- Fixed friction face of a spring-applied holding brake inside a servo motor.
- Datum: the face that touches the friction disc. Distances run away from the disc.
- Disc: 63 mm across, lining from 53 to 63 mm diameter, pressed on with 324 N; the plate takes 3.3 N m, half the brake's torque.
- A toothed hub, 29 mm across, turns in the middle.
- Three spacers, 5.5 mm across, meet the datum face at 35 mm radius, at 60°, 180° and 300°. M3 threads lie behind them in the brake's body.
- The housing's bore is 80.5 mm.
- The motor's 480 V leads, 2.2 mm thick, pass the plate's rim at 36.4 mm radius, between the spacers at 300° and 60°.
- A plastic hood over live joints begins 3.6 mm from the datum; nothing may touch it.
- The plate's flatness affects a working gap of 0.15 mm.
- 10,000 a year.

It is a flat ring with three fixing points, so it is blanked from DC01 strip. Stamping alone isn't flat enough beside a 0.15 mm gap, so both faces are then ground, to 2.8 mm. That leaves 0.8 mm to the hood.

The ring is 65 mm across, 1 mm beyond the lining all round. The 36 mm bore clears the hub by 3.5 mm.

The spacers stand outside the disc, so three ears of 4.8 mm radius reach out to them. They end 0.45 mm short of the housing's bore, and 4 mm fillets blend them into the ring. A full round as wide as the ears would cut off the motor's leads; the ring clears them by 2.8 mm, and its edges are deburred for their sake.

Raised screw heads would hit the hood. The holes are countersunk to 6.9 mm for M3 screws whose heads lie just under the surface. Each screw takes little side load from the plate: 3.3 N m at 35 mm, shared by three, is 31 N.

The part in CadQuery (millimetres):

```python
"""Counterplate. z = 0 is the face toward the hood; the datum, which touches the disc, is the face at z = 2.8."""

import math
import cadquery as cq

CLEAR = {2.5: 2.9, 3: 3.4, 4: 4.5}
SINK_D = 6.9
PLATE_T = 2.8
SPACER_R = 35
BRAKE_SCREWS = (60, 180, 300)
PLATE_D = 65
PLATE_BORE = 36
EAR_R = 4.8


def sin(angle):
    return math.sin(math.radians(angle))


def cos(angle):
    return math.cos(math.radians(angle))


def polar(radius, angle):
    return radius * cos(angle), radius * sin(angle)


SPACER_PLACES = [polar(SPACER_R, angle) for angle in BRAKE_SCREWS]


def is_ear_corner(edge):
    """True for the upright edges where an ear meets the rim of the plate."""
    spot = edge.Center().toTuple()[:2]
    return abs(math.hypot(*spot) - PLATE_D / 2) < 1e-4 and any(
        abs(math.dist(spot, place) - EAR_R) < 1e-4 for place in SPACER_PLACES
    )


ears = cq.Workplane("XY").pushPoints(SPACER_PLACES).circle(EAR_R).extrude(PLATE_T)

plate = (
    cq.Workplane("XY")
    .circle(PLATE_D / 2)
    .extrude(PLATE_T)
    .union(ears)
    .edges("|Z")
    .filter(is_ear_corner)
    .fillet(4)
)
plate = plate.cut(cq.Workplane("XY").circle(PLATE_BORE / 2).extrude(PLATE_T))

# The screw holes are drilled along +z, toward the disc.
front = cq.Workplane(cq.Plane(origin=(0, 0, 0), xDir=(1, 0, 0), normal=(0, 0, -1)))
plate = (
    plate.copyWorkplane(front)
    .pushPoints([(x, -y) for x, y in SPACER_PLACES])
    .cskHole(CLEAR[3], SINK_D, 90)
)

result = plate
```
